- The body of a robot hand: it carries three fingers side by side, houses their circuit board and stands on the wrist.
- Datum: middle of the wrist-side face; x across, z towards the fingers.
- Wrist: a 22 mm spigot, 13 long, with radial M4 threads at z = 7 on its front and back.
- Fingers: 23 wide and 19 thick. Each turns 0 to 100° about a fixed 4 mm hexagon pin; its gearbox, 14 wide with a 15 mm round nose, encloses the pin; the 13 mm hub of its wheel is 14.4 wide. The finger's shoulder starts 12 mm from the pin. Peak torque is 1.5 N m each.
- Board: 74 × 36 mm, two M2.5 screws 64 apart, plugs on top. Flat leads, 2 mm wide, run to each finger.
- Front lid: 2.5 mm sheet carrying the thumb; M3 at x ±39, z 8 and x ±16, z 59.2.
- Back: a camera bracket on two M3 at x ±20, z 11, with its cable at z 16.
- Payload 3.5 kg. 200 a year.

A single block keeps the knuckles in line with the wrist, so I mill the palm from 6061 plate: 90 wide, 30 thick and 85.5 high over the forks.

The board's pocket opens to the front. It is 82 × 40.5 mm and 26.5 deep, which leaves a 3.5 mm back wall for the board's threads and about 20 mm above the board for plugs and leads. Its 5.5 mm corners suit an ordinary cutter.

Each finger gets a fork with a 14.6 mm slot, 0.3 mm clear of the gearbox and 0.1 mm clear of its wheel's hub on each side, and 4.2 mm cheeks. At 32 mm pitch, 9 mm stays between neighbouring fingers. The pins lie 14 mm above the slots' floor, which leaves 6.5 mm behind the gearbox's nose for the leads. The cheeks end 9.5 mm past the pins, 2.5 mm short of a straight finger's shoulder.

All three pins share one line. Their hexagon is broached from the side through all six cheeks, 4.04 mm across flats, because more play would be backlash. An M2 set screw holds each pin. A 6 mm hole under each fork passes the leads.

The part in build123d (millimetres):

```python
"""Palm."""

import math
from collections import namedtuple
from build123d import *

PITCH = {2: 0.4, 2.5: 0.45, 3: 0.5, 4: 0.7, 5: 0.8, 6: 1, 8: 1.25, 10: 1.5}
TAP_DRILL = {2: 1.6, 2.5: 2.05, 3: 2.5, 4: 3.3, 5: 4.2, 6: 5, 8: 6.8, 10: 8.5}
CLEARANCE = {2: 2.4, 2.5: 2.9, 3: 3.4, 4: 4.5, 5: 5.5, 6: 6.6, 8: 9, 10: 11}
COUNTERBORE = {3: 6.5, 4: 8, 5: 10, 6: 11, 8: 15}
SUNK_HEAD = 2.24  # a countersunk head, in diameters
UP = (0, 0, 1)
Bore = namedtuple("Bore", "at way d depth kind mouth through", defaults=("drill", None, True))


def circle_of(d, count, start=0.0, x=0.0, y=0.0):
    """Points on a bolt circle."""
    turns = [math.radians(start + 360 * k / count) for k in range(count)]
    return [(x + d / 2 * math.cos(a), y + d / 2 * math.sin(a)) for a in turns]


def face_at(origin, normal, x_dir=None):
    """A face to drill from or to screw against: its z points out of the work."""
    return Plane(origin, x_dir or ((0, 1, 0) if abs(normal[0]) > 0.9 else (1, 0, 0)), normal)


def level(z, way=1):
    """The face at height z that looks up (1) or down (-1)."""
    return face_at((0, 0, z), (0, 0, way))


def bores(face, spots, d, depth, kind="drill", mouth=None, through=True):
    return [Bore(face.from_local_coords((*p, 0)), -face.z_dir, d, depth, kind, mouth, through) for p in spots]


def clear(face, spots, thread, depth, sunk=None):
    """Through holes for screws. sunk: the depth of a counterbore, or 0 for a countersink."""
    mouth = None if sunk is None else (COUNTERBORE[thread], sunk) if sunk else (SUNK_HEAD * thread + 0.1, 0)
    return bores(face, spots, CLEARANCE[thread], depth, mouth=mouth)


def tapped(face, spots, thread, depth, through=False):
    return bores(face, spots, thread, depth, "tap", through=through)


def drill(holes):
    """Cuts the holes from the part in hand. A blind thread's core hole goes three pitches further."""
    tools = []
    for hole in holes:
        section = [(hole.d / 2, -0.5), (hole.d / 2, hole.depth)]
        if hole.mouth:
            wide, deep = hole.mouth[0] / 2, hole.mouth[1]
            section[:1] = [(wide, -0.5), (wide, deep), (hole.d / 2, deep)] if deep else [(wide + 0.5, -0.5), (hole.d / 2, wide - hole.d / 2)]
        if hole.kind == "tap" and not hole.through:
            section += [(TAP_DRILL[hole.d] / 2, hole.depth + extra) for extra in (0, 3 * PITCH[hole.d])]
        tool = Solid.revolve(half_section([(0, -0.5), *section, (0, section[-1][1])]), 360, Axis.Z)
        tools.append(tool.moved(Plane(hole.at, z_dir=hole.way).location))
    add(tools, mode=Mode.SUBTRACT)


def chamfered(points):
    """The corners of a closed outline, with each (r, z, chamfer) broken by that much."""
    out = []
    for k, p in enumerate(points):
        if len(p) == 2:
            out.append(p)
            continue
        for q in (points[k - 1], points[(k + 1) % len(points)]):
            share = p[2] / math.dist(p[:2], q[:2])
            out.append((p[0] + (q[0] - p[0]) * share, p[1] + (q[1] - p[1]) * share))
    return out


def half_section(points):
    """The face that is revolved about z: (r, z) corners, or (r, z, chamfer)."""
    return Face(Wire.make_polygon([(r, 0, z) for r, z in chamfered(points)]))


def outline(points, at=Plane.XY):
    """A flat face through (x, y) corners, or (x, y, radius) where a corner is rounded."""
    legs = []
    for k, p in enumerate(points):
        here, before, after = (Vector(*q[:2]) for q in (p, points[k - 1], points[(k + 1) % len(points)]))
        if len(p) == 2 or not p[2]:
            legs.append((here, None, here))
            continue
        u, v = (before - here).normalized(), (after - here).normalized()
        half = math.radians(u.get_angle(v)) / 2
        reach = p[2] / math.tan(half)
        legs.append((here + u * reach, here + (u + v).normalized() * (p[2] / math.sin(half) - p[2]), here + v * reach))
    edges = []
    for (start, middle, end), following in zip(legs, legs[1:] + legs[:1]):
        if middle is not None:
            edges.append(Edge.make_three_point_arc(start, middle, end))
        if (following[0] - end).length > 1e-6:
            edges.append(Edge.make_line(end, following[0]))
    face = Face(Wire(edges))
    return at * (face if face.normal_at().Z > 0 else -face)


def rectangle(x0, x1, y0, y1, radius=0.0, at=Plane.XY):
    return outline([(x0, y0, radius), (x1, y0, radius), (x1, y1, radius), (x0, y1, radius)], at)


def hexagon(flats, at=Plane.XY):
    return outline(circle_of(flats / math.cos(math.pi / 6), 6), at)


FINGER_W, FINGER_T, FINGER_PITCH = 23, 19, 32
KNUCKLE_CLEAR = 12  # from a pin to the finger's shoulder
KNUCKLE_PIN, PIN_FIT, PIN_SCREW = 4, 0.04, (2, 6)  # hexagon bar h11, across flats, never oversize; a set screw in one cheek of its fork holds it
DRIVE_W = 14
FORK_GAP, CORNER = DRIVE_W + 0.6, 3.5
CHEEK = (FINGER_W + FORK_GAP) / 4  # from a link's middle to the middle of either cheek
ADAPTER_SPIGOT = 22
PALM_W = 90
PALM_T = 30
PALM_L = 62
PALM_WALL = 3.5
PALM_POCKET = (-41, 41, 16, PALM_L - 5.5)
KNUCKLE_Y, KNUCKLE_Z, KNUCKLE_ROUND = (FINGER_T - PALM_T) / 2, PALM_L + KNUCKLE_CLEAR + 2, 8
LID_SCREWS = [(side * 39, 8) for side in (-1, 1)] + [(side * 16, PALM_L - 2.8) for side in (-1, 1)]
HAND_BOARD_SCREWS = [(-32, 0), (32, 0)]
PALM_CORNER_HOLES = [(side * (PALM_W / 2 - 4.5), PALM_L - 4) for side in (-1, 1)]
FINGER_WAY_Y, FINGER_WAY_D, CAMERA_WAY, CAMERA_WAY_D = -8, 6, (0, 16), 8
BRACKET_SCREWS = [(-20, 11), (20, 11)]


def pin_screw_hole(face):
    """Down to a flat of the pin."""
    return tapped(face, [(0, 0)], PIN_SCREW[0], FINGER_T / 2 - 1)


def palm_screw_faces(z):
    return [Plane((0, side * PALM_T / 2, z), (1, 0, 0), (0, side, 0)) for side in (-1, 1)]


def palm_face(y):
    """Looks toward +y; its x and y are the hand's -x and z."""
    return Plane((0, y, 0), (-1, 0, 0), (0, 1, 0))


def palm_back():
    return Plane((0, -PALM_T / 2, 0), (1, 0, 0), (0, -1, 0))


def palm_outline():
    """Seen from the back, (x, z): a fork for each finger."""
    top, a, b, points = KNUCKLE_Z + FINGER_T / 2, FINGER_W / 2, FORK_GAP / 2, []
    for x in (FINGER_PITCH, 0, -FINGER_PITCH):
        points += [(x + a, PALM_L, CORNER), (x + a, top), (x + b, top), (x + b, PALM_L, CORNER), (x - b, PALM_L, CORNER), (x - b, top), (x - a, top), (x - a, PALM_L, CORNER)]
    shoulder = [(PALM_W / 2, PALM_L), (FINGER_PITCH + a, PALM_L + 6)]
    return [(-PALM_W / 2, 0, 5), (PALM_W / 2, 0, 5), *shoulder, *points[1:-1], *((-x, z) for x, z in reversed(shoulder))]


def palm_side():
    """Seen from +x: (y, z)."""
    front, top = KNUCKLE_Y + FINGER_T / 2, KNUCKLE_Z + FINGER_T / 2
    return [(-PALM_T / 2, -1), (PALM_T / 2, -1), (PALM_T / 2, PALM_L), (front, PALM_L), (front, top, KNUCKLE_ROUND), (-PALM_T / 2, top, KNUCKLE_ROUND)]


def palm_pin_face():
    return Plane((PALM_W / 2, KNUCKLE_Y, KNUCKLE_Z), UP, (1, 0, 0))


def palm_fork_screw_face(x):
    return face_at((x + CHEEK, KNUCKLE_Y + FINGER_T / 2, KNUCKLE_Z), (0, 1, 0))


def hand_board_middle():
    return (PALM_POCKET[2] + PALM_POCKET[3]) / 2


def palm_holes():
    holes = bores(level(0, -1), [(0, 0)], ADAPTER_SPIGOT, PALM_POCKET[2] + 2, "ream") + [hole for face in palm_screw_faces(7) for hole in clear(face, [(0, 0)], 4, (PALM_T - ADAPTER_SPIGOT) / 2 + 0.5, 0)]
    holes += tapped(palm_face(PALM_T / 2), LID_SCREWS, 3, 7) + tapped(palm_back(), BRACKET_SCREWS, 3, 7) + bores(palm_back(), [CAMERA_WAY], CAMERA_WAY_D, PALM_WALL + 3)
    holes += tapped(palm_back(), [(x, hand_board_middle()) for x, _ in HAND_BOARD_SCREWS], 2.5, PALM_WALL, True)
    holes += bores(level(PALM_L), [(x, FINGER_WAY_Y) for x in (-FINGER_PITCH, 0, FINGER_PITCH)], FINGER_WAY_D, PALM_L - PALM_POCKET[3] + 1)
    holes += tapped(palm_back(), PALM_CORNER_HOLES, 2.5, 4) + [hole for x in (-FINGER_PITCH, 0, FINGER_PITCH) for hole in pin_screw_hole(palm_fork_screw_face(x))]
    return holes + bores(palm_pin_face(), [(0, 0)], KNUCKLE_PIN + 0.1, PALM_W)


def palm_pocket(y):
    return rectangle(*PALM_POCKET, 5.5, palm_face(y))


with BuildPart() as palm:
    extrude(outline(palm_outline(), Plane.XZ), PALM_T / 2 + 1, both=True)
    extrude(outline(palm_side(), Plane.YZ), PALM_W, both=True, mode=Mode.INTERSECT)
    extrude(palm_pocket(PALM_T / 2), PALM_WALL - PALM_T, mode=Mode.SUBTRACT)
    drill(palm_holes())
    extrude(hexagon(KNUCKLE_PIN + PIN_FIT, palm_pin_face()), -PALM_W, mode=Mode.SUBTRACT)

result = palm.part
```
